A hanger in a bench hardness tester carries up to 195 g of loose weights from a knife edge on a lever, and its own mass is one step of the test force: 3 g complete, of which its two end buttons and a nut take 1.4 g. This part joins the buttons. With the lower button's underside as the datum, that button is 3 mm thick with an M2 thread, the weights above it have 5 mm bores, and the knife edge lies at 84 mm with a 4.5 mm hole through it. The upper button's face must be settable about 1 mm either way from 84.1 mm and then locked; button and nut take up 5.6 mm above that face, and 400 are made a year.

Mass decides the material. A 3 mm aluminium rod of this length weighs 1.6 g, which makes the hanger 3 g; in steel it would weigh about 4.6 g by itself. The load is only 1.9 N, or about 1.2 MPa in the thread's 1.4 mm core.

Drawn rod already has the diameter, so only its ends are worked. It leaves 1 mm all round in the weights and 0.75 in the knife edge's hole, enough to hang free.

The lower end is an M2 stud 3 mm long up to a shoulder, against which the button locks. The relief at the shoulder and the chamfers leave 1.4 mm of full thread, or three and a half turns, which is ample for 1.9 N. The upper stud runs from 81.6 to 90.6 mm, with full thread from 82.9 to 90.3 mm. That starts 1.2 mm below the button's normal face, so the button can be set down or up by 1 mm and still leave three turns of full thread for the nut.

CAD program (build123d, mm):

```python
"""Weight rod."""

from math import copysign
from build123d import *

PITCH = {2: 0.4, 2.5: 0.45, 3: 0.5, 4: 0.7, 5: 0.8, 6: 1, 8: 1.25, 10: 1.5, 12: 1.75}
LEVER_Z = 521
HANG_GAP = 0.1
BUTTON_T = 3
CUP_Z = 435
CUP_FLOOR = 2
HANGER_D, HANGER_STUD = 3, 2
HANGER_SPAN, HANGER_THREAD = LEVER_Z + HANG_GAP - CUP_Z - CUP_FLOOR, (-2.5, 6.5)  # to the upper button's face, which its thread lets go 1 up or down
HANGER_SHOULDER, HANGER_L = [HANGER_SPAN + z for z in HANGER_THREAD]


def outline(corners, plane=Plane.XY):
    """A sketch through corners (u, v) or (u, v, radius); a negative radius is a chamfer."""
    with BuildSketch(plane) as sketch:
        Polygon(*[c[:2] for c in corners], align=None)
        for u, v, radius in [c for c in corners if len(c) > 2]:
            corner = sketch.vertices().sort_by_distance((u, v, 0))[0]
            fillet(corner, radius) if radius > 0 else chamfer(corner, -radius)
    return sketch.sketch


def turned(*profile, mode=Mode.ADD):
    """Revolves a closed profile of (diameter, z) or (diameter, z, radius) about z."""
    revolve(outline([(d / 2, *rest) for d, *rest in profile], Plane.XZ), Axis.Z, mode=mode)


def stud(d, shoulder, tip, pitch=None):
    """The profile of an outside thread, from the relief at its shoulder to its chamfered tip."""
    lead = copysign(pitch or PITCH[d], tip - shoulder)
    core, relief = d - 1.5 * abs(lead), shoulder + copysign(max(1.25 * abs(lead), 1), lead)
    return (core, shoulder), (core, relief), (d, relief + 0.75 * lead), (d, tip - 0.75 * lead), (core, tip)


with BuildPart() as rod:
    turned((0, 0), *stud(HANGER_STUD, BUTTON_T, 0)[::-1], (HANGER_D, BUTTON_T), (HANGER_D, HANGER_SHOULDER), *stud(HANGER_STUD, HANGER_SHOULDER, HANGER_L), (0, HANGER_L))

result = rod.part
```
